A drone stands on four springy metal legs. Each leg ends in a bare sheared edge that would cut into turf and scratch floors, so each needs a foot: 200 a year.

- The leg's end is 6 x 22 mm, cut square, and upright over its last 15 mm.
- The foot may raise the aircraft by 3 mm at most.
- In a hard landing each foot takes about 460 N, and it may scrape sideways.
- Grass, gravel, mud and rain.
- It must stay on in flight, and the workshop must be able to replace it when worn.

A small cap that the leg's end plugs into does the job. I print it in nylon powder: PA12 is tough and wears well, and 200 a year doesn't justify a mould.

The pocket is 6.3 x 22.3 mm, which leaves 0.15 mm all round for glue, and it is 12 mm deep, within the leg's upright part. A 0.5 mm chamfer at the mouth guides the leg in. A worn foot is cut off and a new one glued on.

The sole under the leg is 1.9 mm thick, inside the 3 mm allowed. In a hard landing the leg presses on it with 460 N/132 mm² = 3.5 N/mm², which nylon bears easily.

The walls are about 2.3 mm and take the sideways scrape. Outer corners and the bottom edge have 2 mm radii, so the foot slides over turf rather than digging in.

The part in FreeCAD (millimetres):

```python
"""Shoe."""

import math

import FreeCAD as App
import Part
from FreeCAD import Vector

BOND = 0.15
LEAD_IN = 0.5
DATUM = 466
BELLY = 172
BOW_THICK = 6
FOOT_WIDE = 22
BOW = ((107, 0), (44, 39), (8, 0), (10, 1730), (8, 0), (36, 39), (15.5, 0))  # from the middle out: (length, 0) or (angle, radius)
SHOE_WALL, SHOE_DEEP = 2.5, 12


def track(moves):
    """The end of straights and arcs that leave the origin along x and turn toward -y."""
    here, heading = Vector(0, 0, 0), 0.0
    for size, radius in moves:
        a = math.radians(heading)
        if radius:
            centre = here - Vector(math.sin(a), math.cos(a), 0) * radius
            heading += size
            a = math.radians(heading)
            here = centre + Vector(math.sin(a), math.cos(a), 0) * radius
        else:
            here = here + Vector(math.cos(a), -math.sin(a), 0) * size
    return here


BOW_Z = DATUM - BELLY - BOND - BOW_THICK / 2  # bedded on the belly
FOOT = track(BOW)


def make_shoe():
    sole = BOW_Z + FOOT.y
    thick, wide, high = BOW_THICK + 2 * SHOE_WALL, FOOT_WIDE + 2 * SHOE_WALL, sole + SHOE_DEEP
    shoe = Part.makeBox(thick, wide, high, Vector(-thick / 2, -wide / 2, 0))
    # all edges but those of the top
    shoe = shoe.makeFillet(2, [e for e in shoe.Edges if e.CenterOfMass.z < high - 0.01])

    thick, wide = BOW_THICK + 2 * BOND, FOOT_WIDE + 2 * BOND
    shoe = shoe.cut(Part.makeBox(thick, wide, SHOE_DEEP, Vector(-thick / 2, -wide / 2, sole)))
    # the mouth of the pocket
    mouth = [
        e for e in shoe.Edges
        if e.CenterOfMass.z > high - 0.01
        and abs(e.CenterOfMass.x) < thick / 2 + 0.01
        and abs(e.CenterOfMass.y) < wide / 2 + 0.01
    ]
    return shoe.makeChamfer(LEAD_IN, mouth)


result = make_shoe()
Part.show(result)
```
